A spraying drone stands on four tubular legs. This part joins the top of one leg to the underside of the centre box. Datum: the leg's vertical axis at the box's underside.

- The box floor is a 2.5 mm laminate plate, reachable from inside during assembly. Its edge passes 19.4 mm from the axis, nearest at 15 degrees round from the splay, to the left on two legs and to the right on the other two. The box's wall stands on the plate along this edge, with its inner face 5 mm in from it.
- The leg is an aluminium tube, 18 mm outside and 14 mm inside, with a 3.4 mm cross hole 18 mm below its top end. The hole lies in the vertical plane in which the leg splays outward.
- A cradle steadies the leg 142 mm below the floor. Between box and cradle, cable ties hold leads or hoses to the leg.
- In a 3 g landing the leg pushes up with 184 N and sideways with about 270 N.
- The leg must come off for repair, with access from outside only.
- Mud, water and spray.
- 1,200 a year.

Everything about this joint is round, so it is turned from 6061-T6 bar and anodised.

A cup 26 mm across and 32 mm high takes the leg in an 18.2 mm bore, 30 mm deep, to resist the side load. The leg's end bears on a 2 mm thick ring, open to 14 mm in the middle because the tube has no metal there. The upward load is 184 / 100 = 1.8 MPa on the tube's end.

The flange is 38 mm across, just inside the plate's edge, and 5 mm thick. Three M3 threads on a 15.5 mm radius take screws from inside the box, so no nuts hang in the mud. Two of them lie 60 degrees either side of the splay, so that one socket fits all four legs; the 5.7 mm screw head nearer the box's wall clears it by 0.6 mm.

One M3 cross bolt, 20 mm below the floor, holds the leg. Its near side has a milled seat and a clearance hole, and its far side is threaded through the 3.9 mm wall. One key from outside undoes this bolt and the cradle's clamp. Once the cable ties on the leg are cut too, it slides out downward.

CAD program (build123d, mm):

```python
"""Leg socket."""

import math
from build123d import *

CLEAR = {3: 3.4, 4: 4.5}
SPOT_D = 6
LEAD_IN = 0.5
LEG_D = 18
LEG_SOCKET_D, LEG_SOCKET_H, LEG_SOCKET_FLOOR = 26, 32, 2
LEG_FLANGE_D, LEG_FLANGE_T, LEG_SCREW_R, LEG_BOLT_DOWN = 38, 5, 15.5, 20
LEG_BORE = 18.2
BOLT_FLAT = 12
X = Vector(1, 0, 0)
Z = Vector(0, 0, 1)
STANDING = (Align.CENTER, Align.CENTER, Align.MIN)


def rod(d, start, way, length, mode=Mode.ADD):
    with Locations(Plane(start, z_dir=way)):
        Cylinder(d / 2, length, align=STANDING, mode=mode)


def bore(d, start, way, depth):
    rod(d, start, way, depth, Mode.SUBTRACT)


def half_section(points, plane=Plane.XZ):
    with BuildSketch(plane) as section:
        with BuildLine():
            Polyline(points, close=True)
        make_face()
    return section.sketch


def polar(r, angle):
    return r * math.cos(math.radians(angle)), r * math.sin(math.radians(angle))


def ring_of(r, count, start=0):
    return [polar(r, start + 360 * i / count) for i in range(count)]


LEG_SCREWS = ring_of(LEG_SCREW_R, 3, 60)
LEG_SOCKET_SKIN = [(LEG_SOCKET_D / 2 - 1, -LEG_SOCKET_H), (LEG_SOCKET_D / 2, 1 - LEG_SOCKET_H), (LEG_SOCKET_D / 2, -LEG_FLANGE_T), (LEG_FLANGE_D / 2, -LEG_FLANGE_T), (LEG_FLANGE_D / 2, 0)]
LEG_SOCKET_BORE = [(LEG_BORE / 2 + LEAD_IN, -LEG_SOCKET_H), (LEG_BORE / 2, LEAD_IN - LEG_SOCKET_H), (LEG_BORE / 2, -LEG_SOCKET_FLOOR), (7, -LEG_SOCKET_FLOOR), (7, 0)]

with BuildPart() as socket:
    revolve(half_section(LEG_SOCKET_SKIN + LEG_SOCKET_BORE[::-1]), Axis.Z)
    for at in LEG_SCREWS:
        bore(3, at, -Z, LEG_FLANGE_T)
    bore(SPOT_D, (BOLT_FLAT, 0, -LEG_BOLT_DOWN), X, LEG_D)
    bore(CLEAR[3], (0, 0, -LEG_BOLT_DOWN), X, LEG_D)
    bore(3, (0, 0, -LEG_BOLT_DOWN), -X, LEG_D)

result = socket.part
```
